Behind the flexible cover of an indoor robot's leading side runs a bought rubber safety edge, and something must hold it in place when the robot pushes against an obstacle with 129 N. Seen from the robot's axis, four hanging posts, 16 mm thick with M6 threads in their lower ends, stand at 203 mm radius, 22 and 65 degrees to each side of the travel direction. The edge covers 70 degrees each way; its outer face belongs at 237.5 mm radius, it is 14 mm deep, and its clip grips a 3 mm sheet over 5.5 mm. Other posts inside reach out to 187 mm radius. The yearly need is 1,500.

The clip asks for a 3 mm edge on an arc, which is just what a flat sheet gives. I laser cut the rail from 5052 aluminium, with no bend and no coating.

The outer radius follows from the edge: 237.5 − 14 + 5.5 = 229 mm. The rail spans 72 degrees each way, 2 more than the edge, so the clip is held to its ends.

It is 35 mm wide, down to 194 mm radius. That covers the posts' full faces and stays 7 mm from the other posts. A push acts in the plane of the sheet, where it is stiff. Between the middle posts, 152 mm apart, 129 N gives 129 × 152 / 4 = 4,900 N mm and about 8 MPa.

Four 6.6 mm holes take M6 screws from below, and the corners are rounded to 4 mm.

CAD program (CadQuery, mm):

```python
"""Bumper rail. Backs the safety edge, and takes a knock on the flexible cover into the hanging posts.

The origin is on the robot's axis, level with the rail's underside. The robot travels toward +y; bearings count from -y toward +x, so that 180 is straight ahead.
"""

import math
import cadquery as cq

CLEAR = {3: 3.4, 4: 4.5, 5: 5.5, 6: 6.6}
RAIL_R, RAIL_W, RAIL_T, RAIL_HALF = 229, 35, 3, 72
RAIL_POSTS, RAIL_POST_R = (115, 158, 202, 245), 203  # bearings and radius of the hanging posts


def polar(r, bearing):
    return r * math.sin(math.radians(bearing)), -r * math.cos(math.radians(bearing))


RAIL_SCREWS = [polar(RAIL_POST_R, bearing) for bearing in RAIL_POSTS]

rail = (
    cq.Workplane("XY")
    .moveTo(*polar(RAIL_R, 180 - RAIL_HALF))
    .threePointArc(polar(RAIL_R, 180), polar(RAIL_R, 180 + RAIL_HALF))
    .lineTo(*polar(RAIL_R - RAIL_W, 180 + RAIL_HALF))
    .threePointArc(polar(RAIL_R - RAIL_W, 180), polar(RAIL_R - RAIL_W, 180 - RAIL_HALF))
    .close()
    .extrude(RAIL_T)
    .edges("|Z")
    .fillet(4)
    .faces(">Z")
    .workplane(origin=(0, 0, 0))
    .pushPoints(RAIL_SCREWS)
    .hole(CLEAR[6])
)

result = rail
```
